- Holds a flat satellite-compass antenna behind and above the roof of a boat's mast.
- Datum: the middle of the roof's aft edge, on its top face. The roof is 5 mm aluminium, part of a welded mast, and is free for 70 mm forward.
- The antenna is 165 mm fore and aft, 250 mm across and 0.65 kg. Its centre is 106 mm aft and its underside 52 mm up.
- It has four M5 threads underneath, on a 110 mm square.
- Its lead rises 45 mm aft of the datum and 95 mm to port.
- Load: the antenna's weight with a 2 g snatch from the crane.
- Salt air and sun. Make 10 a year.

The antenna sits both behind the roof and above it, so the bracket is a Z: a foot on the roof, a riser and a shelf. Two bends in one laser-cut strip give that without a joint. Aluminium 5052-H32 bends well at 4 mm with a 5 mm inside radius, and it welds to the roof.

The foot overlaps the roof by 32 mm. The riser stands 20 mm behind the edge, and the shelf runs on under the antenna to 22 mm past its rear screws.

At 150 mm wide the shelf takes the 110 mm screw pattern and still lets the lead pass outside it. Four 5.5 mm holes admit the M5 screws from below.

At the roof's edge, 0.65 kg at 2 g bends the foot by 12.8 N x 106 mm = 1,350 N mm. Over 400 mm³ that is about 3 MPa.

The part in FreeCAD (millimetres):

```python
"""Antenna bracket. x runs forward, y to port and z up; the datum, the middle of the roof's aft edge on its top face, is at (1378, 0, 0)."""

import FreeCAD as App
import Part
from FreeCAD import Vector

SIDES = (-1, 1)  # starboard, port
CLEAR = {3: 3.4, 4: 4.5, 5: 5.5, 6: 6.6, 8: 9}  # clearance holes


def grid(x, y, dx, dy):
    return [(x + a * dx / 2, y + b * dy / 2) for a in SIDES for b in SIDES]


def edges_at(shape, points):
    return [e for e in shape.Edges if any(e.CenterOfMass.distanceToPoint(p) < 0.01 for p in points)]


WING_X, WING_W, WING_RISE, WING_T, WING_R = (1195, 1358, 1410), 150, 48, 4, 5  # tip, riser and heel of the antenna bracket
FLAT_ANTENNA_X = 1272
WING_PITCH = 110
WING_HOLES = grid(FLAT_ANTENNA_X, 0, WING_PITCH, WING_PITCH)
stations = WING_X
rise = WING_RISE
width = WING_W
t = WING_T
r = WING_R
top_holes = [(WING_HOLES, CLEAR[5])]

tip, riser, heel = stations
aft, fore = riser - t / 2, riser + t / 2  # faces of the riser
profile = [
    (heel, 0),
    (aft, 0),
    (aft, rise),
    (tip, rise),
    (tip, rise + t),
    (fore, rise + t),
    (fore, t),
    (heel, t),
]
points = [Vector(x, -width / 2, z) for x, z in profile]
bracket = Part.Face(Part.makePolygon(points + points[:1])).extrude(Vector(0, width, 0))

# bends: r inside, r + t outside
inside = [Vector(fore, 0, t), Vector(aft, 0, rise)]
outside = [Vector(aft, 0, 0), Vector(fore, 0, rise + t)]
bracket = bracket.makeFillet(r, edges_at(bracket, inside))
bracket = bracket.makeFillet(r + t, edges_at(bracket, outside))

for places, d in top_holes:
    for x, y in places:
        bracket = bracket.cut(Part.makeCylinder(d / 2, t, Vector(x, y, rise)))

result = bracket
Part.show(result)
```
